Background: a warehouse vehicle's drive wheel has a tyred rim that wears out. This part joins the rim to the wheel reducer, and stays on the reducer when the rim is changed from outside.

Distances are from the reducer's output face, outward positive.
- Output flange: 86 mm diameter, 12 mm deep, six M6 threads on a 70 mm circle. The reducer's housing begins at -12.5 mm.
- Rim: a 12 mm thick disc with a 122 mm bore, its outer face at +14 mm, held by eight M6 screws on a 136 mm circle and two 6 mm dowels. Behind the disc the rim is 149 mm inside.
- The wheel arch's face is at +19 mm; stay inside it.
- Wheel load up to 6 kN, torque up to 150 N m both ways.
- Indoor use, 600 a year.

Both neighbours need centring on one axis, so this is a lathe part: a slice of 6061-T6 bar, 148 mm across and 24 mm deep.

A recess of 86 mm in the back, 10 mm deep, fits over the output flange and stops 2.5 mm short of the housing. A 122 mm shoulder at the front centres the rim, whose disc lies flush with the hub's face. The 148 mm flange behind clears the rim's inside by 0.5 mm all round.

The web over the output is 14 mm. Six counterbores sink the heads and leave 7.5 mm under them. At 150 N m those screws must hold 150/0.035 = 4.3 kN by friction; six M6 at about 9 kN each and a friction of 0.15 give 8.1 kN. The rim's eight screws thread into the flange, whose 12 mm is two diameters, which suits aluminium. All holes are machined from the outer face, and the dowel holes lie midway between screws.

The model, in CadQuery:

```python
"""Wheel hub. The wheel's outer face is z = 0. The recess centres on the reducer's output flange."""

import math
import cadquery as cq


def sin(degrees):
    return math.sin(math.radians(degrees))


def cos(degrees):
    return math.cos(math.radians(degrees))


def polar(radius, angle, centre=(0, 0)):
    return centre[0] + radius * cos(angle), centre[1] + radius * sin(angle)


def bolt_circle(diameter, count, start=0):
    return [polar(diameter / 2, start + 360 * k / count) for k in range(count)]


CLEAR = {3: 3.4, 4: 4.5, 5: 5.5, 6: 6.6, 8: 9, 10: 11, 12: 13.5}
COUNTERBORE = {5: (10, 5.5), 6: (11, 6.5), 8: (14, 8.5), 10: (17.5, 10.5)}
RUN_FIT = 0.05  # comes off the shoulder's diameter, so that it slides into the rim's bore
RIM_T = 12
HUB_R = 61
HUB_FLANGE_R = 74
HUB_WEB = 14
RIM_CIRCLE = 136
RIM_HOLES, RIM_DOWELS, HUB_HOLES = bolt_circle(RIM_CIRCLE, 8, 17), bolt_circle(RIM_CIRCLE, 2, 84.5), bolt_circle(70, 6)
OUTPUT_D = 86


def lathe(profile):
    """A solid of revolution about Z from its (radius, z) profile."""
    return cq.Workplane("XZ").polyline(profile).close().revolve(360, (0, 0), (0, 1))


r, b = HUB_R - RUN_FIT / 2, OUTPUT_D / 2
result = (
    lathe([(0, 0), (r - 1, 0), (r, -1), (r, -RIM_T), (HUB_FLANGE_R, -RIM_T), (HUB_FLANGE_R, -2 * RIM_T), (b + 1, -2 * RIM_T), (b, 1 - 2 * RIM_T), (b, -HUB_WEB), (0, -HUB_WEB)])
    .copyWorkplane(cq.Workplane("XY"))
    .pushPoints(HUB_HOLES)
    .cboreHole(CLEAR[6], *COUNTERBORE[6])
    .pushPoints(RIM_HOLES + RIM_DOWELS)
    .hole(6)
)
```
